Background: a small slip clutch, set to at most 6.8 N m, has two friction faces. This part passes the spring's force to the second one and must not rotate on the hub.
- Hub: 25.96 mm seat with one axial groove, 5 mm wide, its floor 10.5 mm from the axis. The part slides along it as the linings wear.
- On one side lies a friction lining, 44 outside and 26 inside.
- On the other, a disc spring bears with its outer rim, 50 mm across, and 1,430 N.
- The clutch turns in a 56 mm bore. A worm, 18 mm across, reaches into it: its axis runs crosswise, 33 mm from the clutch's axis and, with new linings, 6.5 mm beyond this part's lining face.
- Half the clutch's torque, 3.4 N m, goes through this part into the hub.
- Axial room: 3.5 mm.
- 100 a year.

The spring pushes at 50 mm and the lining ends at 44, so the plate must be wide enough for the spring and stiff enough to bridge the step. I make it 51 mm across and 3 mm thick, which leaves 2.5 mm to the bore around it. The worm is closer: 0.9 mm from the rim with new linings, and 0.6 mm once they have worn by 0.5 mm, so the plate must not grow wider.

It is laser cut from cold-rolled 304 sheet, whose flat, smooth face can run on the lining without machining. Tumbling takes off the burr.

The 26.2 mm bore slides on the hub. One tab, 4.8 mm wide, reaches in to 10.7 mm from the axis and clears the groove's floor by 0.2 mm. The groove's sides end 12.74 mm from the axis, so at 3.4 N m the tab carries about 290 N on 2.04 x 3 mm, or 47 MPa. A 2 mm relief on each side of the tab removes the rounded inside corners that a laser leaves, which would otherwise ride on the groove's edges.

The part in CadQuery (millimetres):

```python
"""Pressure plate."""

import cadquery as cq

WHEEL_BORE = 26
PRESSURE_PLATE_T = 3
DISC_SPRING = (25.4, 50, 1.25)
TAB_W = 5
TAB_R = 10.5

bore = WHEEL_BORE + 0.2
outside = DISC_SPRING[1] + 1

tab = (
    cq.Workplane("XY")
    .box(bore / 2 + 1 - TAB_R - 0.2, TAB_W - 0.2, PRESSURE_PLATE_T, centered=(False, True, False))
    .translate((-bore / 2 - 1, 0, 0))
)

# reliefs beside the tab
reliefs = (
    cq.Workplane("XY")
    .pushPoints([(0.4 - WHEEL_BORE / 2, s * (TAB_W / 2 + 0.9)) for s in (-1, 1)])
    .circle(2 / 2)
    .extrude(PRESSURE_PLATE_T)
)

plate = (
    cq.Workplane("XY")
    .circle(outside / 2)
    .circle(bore / 2)
    .extrude(PRESSURE_PLATE_T)
    .union(tab)
    .cut(reliefs)
)

result = plate
```
